Where a motor's power lead leaves its plastic hood, a strain relief has to keep pull, push and twist away from the soldered cores inside. The lead's jacket is 7.5 mm across; the hood's wall is 1.8 mm thick and has an arched opening 9 mm wide, centred 6 mm above the hood's open rim and widening slightly toward it, and the hood is lowered over the lead last, onto a foam gasket that also runs under the opening. Behind the wall there is a room 11.1 mm high and more than 18 mm wide, and outside it the lead bends away soon, on an arm that moves all day at 40 °C; 5,000 a year are needed.

A loose grommet would let the jacket slip through, so the boot is TPU moulded straight onto the lead, where it fuses with the jacket. For that the jacket must be polyurethane too; on rubber the boot would only grip, and could slip.

It works like a spool. A neck 2 mm long sits in the 1.8 mm wall, a flange 13 mm wide and 2 mm thick lies behind it, and a flare 15.5 mm wide lies in front. Flange and flare hand pull and push to the wall.

The neck copies the opening: a round top, and straight sides that spread toward the rim. That shape cannot turn in the wall, so it takes the twist, and it lets the hood slide down over it. It is 0.1 mm larger than the opening at the top and sides, which closes the gap by a light squeeze; its flat foot ends level with the rim and rests on the gasket.

Outside the wall the boot tapers over 4.5 mm to 8.8 mm, little more than the jacket, so the lead does not bend over a hard edge. The mould parts along the lead, and the gate goes on the flange, where the hood hides it.

CAD program (FreeCAD, mm):

```python
"""Cable boot. Strain relief, moulded onto the lead's jacket and fused with it; z runs into the outlet, which is the hood. The origin lies on the lead's axis at the outer face of the hood's wall; x runs across the hood, and its open rim lies at y = -6. Flare and flange hand push and pull to the outlet's wall, and the arched neck the twist."""

import math
import FreeCAD as App
import Part
from FreeCAD import Vector

CORE_DRAFT = 3
BOOT_H, BOOT_L = 6, 4.5
BOOT_NECK, BOOT_SQUEEZE, BOOT_GROOVE, BOOT_END, BOOT_FLANGE_W = 9, 0.1, 2, 4, 13
LEAD_D = 7.5


def tan(degrees):
    return math.tan(math.radians(degrees))


def boot_slot(squeeze=0.0):
    """The neck's section: an arch about the lead's axis, with its flat foot level with the hood's open rim"""
    r = BOOT_NECK / 2 + squeeze
    foot = r + BOOT_H * tan(CORE_DRAFT)
    arch = Part.Arc(Vector(r, 0, 0), Vector(0, r, 0), Vector(-r, 0, 0)).toShape()
    sides = Part.makePolygon([Vector(-r, 0, 0), Vector(-foot, -BOOT_H, 0), Vector(foot, -BOOT_H, 0), Vector(r, 0, 0)])
    return Part.Face(Part.Wire([arch] + sides.Edges))


# "high" is measured along x, across the hood, and "wide" along y
sections = []
for z, high, wide in ((-BOOT_L, LEAD_D + 1.3, LEAD_D + 1.3), (-BOOT_L / 2, 10.4, 9.6), (0, 15.5, 11)):
    sections.append(Part.Wire([Part.Ellipse(Vector(0, 0, z), high / 2, wide / 2).toShape()]))
flare = Part.makeLoft(sections, True)

neck = boot_slot(BOOT_SQUEEZE).extrude(Vector(0, 0, BOOT_GROOVE))

flange = Part.makeBox(BOOT_FLANGE_W, BOOT_H + BOOT_NECK / 2 + 0.5, BOOT_END - BOOT_GROOVE, Vector(-BOOT_FLANGE_W / 2, -BOOT_H, BOOT_GROOVE))
flange = flange.makeFillet(1, [e for e in flange.Edges if e.BoundBox.ZLength > 1])

part = flare.fuse(neck).fuse(flange).removeSplitter()
part = part.cut(Part.makeCylinder(LEAD_D / 2, 20, Vector(0, 0, -10)))

result = part.removeSplitter()
Part.show(result)
```
